This ring is the fixed half of a sealed ball bearing that must swivel 2 degrees in its housing. Axial positions count from the plane of the balls.

The housing seat is a 72 mm sphere to J7, centred on that plane. The ring enters it edgewise through slots 22.5 mm wide at their narrowest. A 3 mm wide grease groove in the seat is centred at +5.7 and must feed the balls.

Inside run nine 11.112 mm balls on a 53.5 mm pitch circle, with 0.013 to 0.033 mm radial play. Their cage reaches 59.1 mm diameter and 6.4 mm to each side. A seal cup, 64.9 mm across and 2 mm high, sits at each end with its floor at 7.2. Its rim is spread to 65.8 mm once in place, and must then hold.

A 2.5 × 4 mm spring pin, 30 degrees round from the grease entry at -4.5, has to stand 1.5 mm proud. Loads are 2.7 kN radial at 1,000 rpm and 3 kN thrust. Yearly need: 20,000.

Rolling contact calls for 100Cr6, hardened through. The ring is turned from tube and drilled while soft, then the faces, sphere and raceway are ground and the raceway honed.

At 20 mm wide it passes the slots with 2.5 mm to spare. The raceway radius is 5.8 mm, 0.52 of the ball, and leaves 3.7 mm of steel under the balls. The groove is 2 mm deep, so it takes thrust both ways.

The 60.6 mm land clears the cage and ends in a shoulder at 7.2 for each seal cup. Beyond it a 65.8 mm groove lies behind a 65 mm mouth, so the spread rim catches 0.4 mm all round.

The 1.5 mm grease hole at 5.7 fits between the raceway's edge, about 0.6 mm away, and the seal shoulder. The pin's hole is blind, 2.5 mm deep, and stops short of the raceway.

The model, in build123d:

```python
"""Outer ring."""

import math
from build123d import *

SPHERE_D = 72  # ring 0/-0.013 in a J7 seat (ISO 3228): a transition fit, so that it swivels stiffly and has no shake
OUTER_W = 20
OUTER_LAND_D = 60.6
OUTER_MOUTH_D = 65
OUTER_CHAMFER = 0.3
BALL_D = 11.112  # 7/16 inch
PITCH_D = 53.5
RACE_R = 5.8  # 0.52 of the ball
RADIAL_PLAY = 0.02  # ISO 9628 group N, 0.013 to 0.033
RACE_OFFSET = RACE_R - BALL_D / 2 - RADIAL_PLAY / 4  # from the pitch circle to the centre of a raceway's arc
FEED_Z = 5.7  # grease way
FEED_D = 1.5
PIN_D = 2.5
PIN_L = 4
PIN_DEEP = 2.5
PIN_ANGLE, PIN_Z = 120, -4.5  # clear of the loading slots and the nipple port
PIN_FLOOR = math.sqrt((SPHERE_D / 2) ** 2 - PIN_Z**2) - PIN_DEEP
SEAL_Z, SEAL_GROOVE_D, SEAL_GROOVE_W, SEAL_GROOVE_R = 7.2, 65.8, 2, 0.5  # shoulder and groove in the outer ring
ON_BASE = (Align.CENTER, Align.CENTER, Align.MIN)


def radial(angle, r, z):
    """A plane at radius r whose normal points away from the shaft."""
    way = Vector(1, 0, 0).rotate(Axis.Z, angle)
    return Plane(origin=way * r + Vector(0, 0, z), x_dir=(0, 0, 1), z_dir=way)


with BuildPart() as ring:
    with BuildSketch(Plane.XZ) as section:
        Circle(SPHERE_D / 2)
        with Locations((OUTER_LAND_D / 2, 0)):
            Rectangle(SPHERE_D, OUTER_W, align=(Align.MIN, Align.CENTER), mode=Mode.INTERSECT)
        with Locations((PITCH_D / 2 - RACE_OFFSET, 0)):
            Circle(RACE_R, mode=Mode.SUBTRACT)
        for side in (1, -1):
            with Locations((0, side * (SEAL_Z + OUTER_W / 2))):
                Rectangle(OUTER_MOUTH_D, OUTER_W, mode=Mode.SUBTRACT)
            with Locations((0, side * (SEAL_Z + SEAL_GROOVE_W / 2))):
                Rectangle(SEAL_GROOVE_D, SEAL_GROOVE_W, mode=Mode.SUBTRACT)
            fillet(section.vertices().sort_by_distance((SEAL_GROOVE_D / 2, side * SEAL_Z, 0))[0], SEAL_GROOVE_R)
        corners = section.vertices().group_by(Axis.Y)
        chamfer(corners[0] + corners[-1], OUTER_CHAMFER)
    revolve(axis=Axis.Z)
    # Grease hole, and the hole for the stop pin
    with Locations(radial(90, SPHERE_D / 2, FEED_Z)):
        Hole(FEED_D / 2, (SPHERE_D - PITCH_D) / 2)
    with Locations(radial(PIN_ANGLE, PIN_FLOOR, PIN_Z)):
        Cylinder(PIN_D / 2, PIN_L, align=ON_BASE, mode=Mode.SUBTRACT)

result = ring.part
```
